A life-size mannequin stands on both feet and is held by one leg: a steel rod rises from its base into a socket tube in the hollow left shin. We need the piece that ties that tube to the foot and keeps the figure from turning on the rod.

Take the tube's axis as the datum, with x toward the toes. The steel tube is 30 mm outside and ends level with the flat base. An 8 mm dowel stands 6 mm out of the base at x = 90. Above lies the foot's flat plastic sole, 4 mm thick, with a 35 mm hole round the tube and a 10 mm hole round the dowel. It offers 50 mm behind the axis, 150 mm ahead and 25 mm to each side. The sole may stand no more than 5 mm above the base.

A 30 N push on an outstretched hand turns the figure with up to 22 N m about the rod. The figure is used indoors and lifted off its base often. We build 40 a year.

The piece is flat, so I laser-cut it from 3 mm S235, which welds readily to the tube. It is zinc plated after welding. A rounded strip, 176 × 46 mm, runs from 44 mm behind the axis to 132 mm ahead and stays inside the sole. The tube enters a 30.3 mm hole.

The dowel carries 22 / 0.09 = 244 N. On 8 × 3 mm of steel that is about 10 MPa, where the plastic sole alone would soon wear. Its hole is a slot, 10 mm along the foot and 8.3 mm across. The length forgives errors in the distance from rod to dowel. The width leaves only 0.15 mm a side, about 0.1° of turn.

Four M3 screws hold the plate to the foot, spread from heel to toe. They are countersunk from below, so the plate lies flat on the base.

The model, in build123d:

```python
"""Sole plate."""

from build123d import *

M3_CLEAR = 3.4
M3_SINK = 6.8
TOE_PIN_X = 90
TOE_PIN_D = 8
SOCKET_D = 30
SOLE_T = 3
TOE_HOLE = 10
SOLE_SCREWS = [(-28, -2), (30, 14), (30, -10), (120, 0)]
FLIP = Rot(180, 0, 0)

with BuildPart() as plate:
    with BuildSketch():
        with Locations((44, 0)):
            SlotOverall(176, 46)
        Circle(SOCKET_D / 2 + 0.15, mode=Mode.SUBTRACT)
        with Locations((TOE_PIN_X, 0)):
            SlotOverall(TOE_HOLE, TOE_PIN_D + 0.3, mode=Mode.SUBTRACT)
    extrude(amount=SOLE_T)
    with Locations(*(Pos(*p) * FLIP for p in SOLE_SCREWS)):
        CounterSinkHole(M3_CLEAR / 2, M3_SINK / 2, counter_sink_angle=90)

result = plate.part
```
